The inner panel of a hollow side frame on a shelf robot hides cables that run up inside. The robot has one in each side. Datum: the middle of the frame's foot, forward and up.

- Two posts have facing grooves, 5 mm deep and 3.3 mm wide; the posts' faces are 75 mm in front of and behind the datum. The panel goes in from above.
- Bars close the frame at heights 0 and 911 mm.
- On the right side, five cables of up to 4.5 mm come up from below and turn inward through a 44 x 18 mm hole in a metal plate, 11.5 mm beyond the panel. The hole is centred 45 mm forward, 771 mm up.
- On the left side a plain plate covers the same area.
- Totes may brush against it; there is no other load.
- 600 a year, preferably all alike.

The grooves hold the panel on both long edges, so it needs no screws. It is 159.4 mm wide, which leaves 0.3 mm at the bottom of each groove, and 3 mm thick in a 3.3 mm slot, so it slides down freely. At 908.5 mm high it has 2.5 mm under the top bar, for a warm hall: ABS grows by about 0.09 mm per metre and kelvin and the aluminium posts by 0.023, so 8 K would close a gap of 0.5 mm, and 15 K would make the panel 0.4 mm too long. The 2.5 mm gap is enough for 40 K.

The cable opening is a 44 x 34 mm slot. It reaches 12 mm below the plate's hole and 4 mm above it, because the cables arrive from below and need room to bend inward.

The left side has no cables, but a plate covers the opening there, so the same panel serves both sides.

With only a tote brushing past, ABS sheet is stiff enough. It is flat, so it is routed from the sheet without any special tool. It must not be laser cut: ABS melts at the edge and gives off poisonous fumes, hydrogen cyanide among them.

CAD program (build123d, mm):

```python
"""Dark panel. The origin is the middle of the frame's foot; x runs backward, so forward is negative, and y runs up. FRAME_TOP and HARNESS_EXIT give heights above the floor, POST_LOW that of the foot."""

from build123d import *

RING_TOP = 353
DECK_T = 6
DECK_TOP = RING_TOP + DECK_T
POST_W = 30
POST_Y = 90
SILL_H = 55
TOP_BAR_H = 25
FRAME_TOP = 1350
POST_LOW = DECK_TOP + SILL_H
POST_L = FRAME_TOP - TOP_BAR_H - POST_LOW
GROOVE_DEPTH = 5
DARK_PANEL = (1.5, 3)
HARNESS_EXIT = (-45, 1185)
EXIT_SLOT = (44, 18)


def slots(spots, length, width, angle=0):
    with BuildSketch() as s:
        with Locations(*spots):
            SlotOverall(length, width, rotation=angle)
    return s.sketch


def windows(spots, width, height, radius=0):
    with BuildSketch() as s:
        with Locations(*spots):
            RectangleRounded(width, height, radius) if radius else Rectangle(width, height)
    return s.sketch


def pad(plane, sketch, height, mode=Mode.ADD):
    extrude(plane * sketch, amount=height, dir=plane.z_dir, mode=mode)


def cut(plane, sketch, depth):
    pad(plane, sketch, depth, Mode.SUBTRACT)


def side_panel(t):
    # 2.5 mm stay free under the top bar, as ABS grows more than the aluminium posts
    pad(Plane.XY, windows([(0, POST_L / 2 - 1.25)], 2 * (POST_Y - POST_W / 2 + GROOVE_DEPTH - 0.3), POST_L - 2.5, 1), t)


with BuildPart() as p:
    side_panel(DARK_PANEL[1])
    cut(Plane.XY, slots([(HARNESS_EXIT[0], HARNESS_EXIT[1] - POST_LOW - 4)], EXIT_SLOT[0], EXIT_SLOT[1] + 16), DARK_PANEL[1])

result = p.part
```
